In a drone's camera mount, a micro servo tilts the camera through this small gear. The servo turns 270° with up to 0.17 N m; its output is a 5 mm spline with 25 teeth, 4 mm long, with an M2 thread in its end. The camera's own gear is of acetal, has 56 teeth of module 1 with a 20° pressure angle, is 5 mm wide and sits 39.5 mm from the servo's axis, and the camera must move through 110°. The gears run dry, outdoors, in dust and vibration, and 100 pinions are wanted a year. Along the axis there is 10 mm between the servo's arm and the camera tray. The spline starts 1.5 mm in from the arm, and the gear's teeth stand 2 to 7 mm off the tray.

The centre distance settles the size: 2 × 39.5 - 56 = 23 teeth. They turn the servo's 270° into 111°, just over the 110° asked.

Acetal runs dry without grease that would hold dust. On the camera's gear, which is acetal too, it wears faster than on nylon or metal, so the play in the teeth must be watched in service. The servo's 0.17 N m makes 15 N at the 11.5 mm pitch radius, or about 9 MPa at the root of a tooth over 5 mm of contact. The blank is turned and the teeth are hobbed, thinned by 0.08 mm for backlash.

The pinion is 6 mm wide, so it covers the mating gear with 1 mm to spare. A socket broached with the spline's 25 teeth goes 3.5 mm deep. If its teeth ran right down to the closed floor, the broach would have no room for its chips and could not cut them to full depth. So a groove 5.2 mm across and 0.8 mm wide is turned at the floor before broaching, about 0.1 mm deeper than the teeth; the 2.1 mm of full teeth that remain carry the servo's torque at about 5.5 MPa. The socket is 0.03 mm tight, to leave no play, and a chamfer leads it on. The spline is 4 mm long, so the socket's floor bears on its end. The remaining 2.5 mm forms the web that the M2 screw clamps.

The model, in build123d:

```python
"""Pinion. Its socket has the teeth of the servo's spline."""

import math
from build123d import *

M2_CLEAR = 2.2
MOUTH = 0.3
TILT_SERVO = (23, 12, 24, 4.5, 6, 28, M2_CLEAR, 5, 2)
SPLINE_GRIP = 3.5
SPLINE_BITE = 0.03
SPLINE_TEETH, SPLINE_DEPTH = 25, 0.25  # the servo's 5 mm spline
CHIP_GROOVE = (5.2, 0.8)  # room for the broach's chips at the socket's floor: diameter and width
MODULE = 1
PINION_TEETH = 23
BACKLASH = 0.08
PINION_W = 6
DOWN = (Align.CENTER, Align.CENTER, Align.MAX)
SIDES = (-1, 1)


def polar(radius, angle):
    return radius * math.cos(math.radians(angle)), radius * math.sin(math.radians(angle))


def spline_points(d):
    """The corners of a servo spline, with a tooth on +x."""
    return [polar(d / 2 - SPLINE_DEPTH * (k % 2), 180 * k / SPLINE_TEETH) for k in range(2 * SPLINE_TEETH)]


PINION_SOCKET = TILT_SERVO[7] - SPLINE_BITE


def gear_outline(teeth):
    """Involute teeth, 20 degrees, with a tooth on +x."""
    pitch = MODULE * teeth / 2
    base, tip, root = pitch * math.cos(math.radians(20)), pitch + MODULE, pitch - 1.25 * MODULE
    involute = lambda r: math.tan(a := math.acos(min(base / r, 1))) - a
    half = lambda r: math.degrees((math.pi * MODULE / 2 - BACKLASH) / (2 * pitch) + involute(pitch) - involute(r))
    start = max(base, root)
    with BuildSketch(mode=Mode.PRIVATE) as outline:
        with BuildLine():
            for at in (k * 360 / teeth for k in range(teeth)):
                for s in SIDES:
                    ThreePointArc(*[polar(r, at + s * half(r)) for r in (start, (start + tip) / 2, tip)])
                    if root < start:
                        Line(polar(root, at + s * half(root)), polar(start, at + s * half(start)))
                Line(polar(tip, at - half(tip)), polar(tip, at + half(tip)))
                Line(polar(root, at + half(root)), polar(root, at + 360 / teeth - half(root)))
        make_face()
    return outline.sketch


with BuildPart() as pinion:
    with BuildSketch():
        add(gear_outline(PINION_TEETH))
        Circle(M2_CLEAR / 2, mode=Mode.SUBTRACT)
    extrude(amount=PINION_W)
    with BuildSketch(Plane.XY.offset(PINION_W)):
        Polygon(*spline_points(PINION_SOCKET), align=None)
    extrude(amount=-SPLINE_GRIP, mode=Mode.SUBTRACT)
    with Locations((0, 0, PINION_W - SPLINE_GRIP + CHIP_GROOVE[1])):
        Cylinder(CHIP_GROOVE[0] / 2, CHIP_GROOVE[1], align=DOWN, mode=Mode.SUBTRACT)
    with Locations((0, 0, PINION_W)):
        Cone(PINION_SOCKET / 2 - SPLINE_DEPTH, PINION_SOCKET / 2 - SPLINE_DEPTH + 2 * MOUTH, 2 * MOUTH, align=DOWN, mode=Mode.SUBTRACT)

result = pinion.part
```
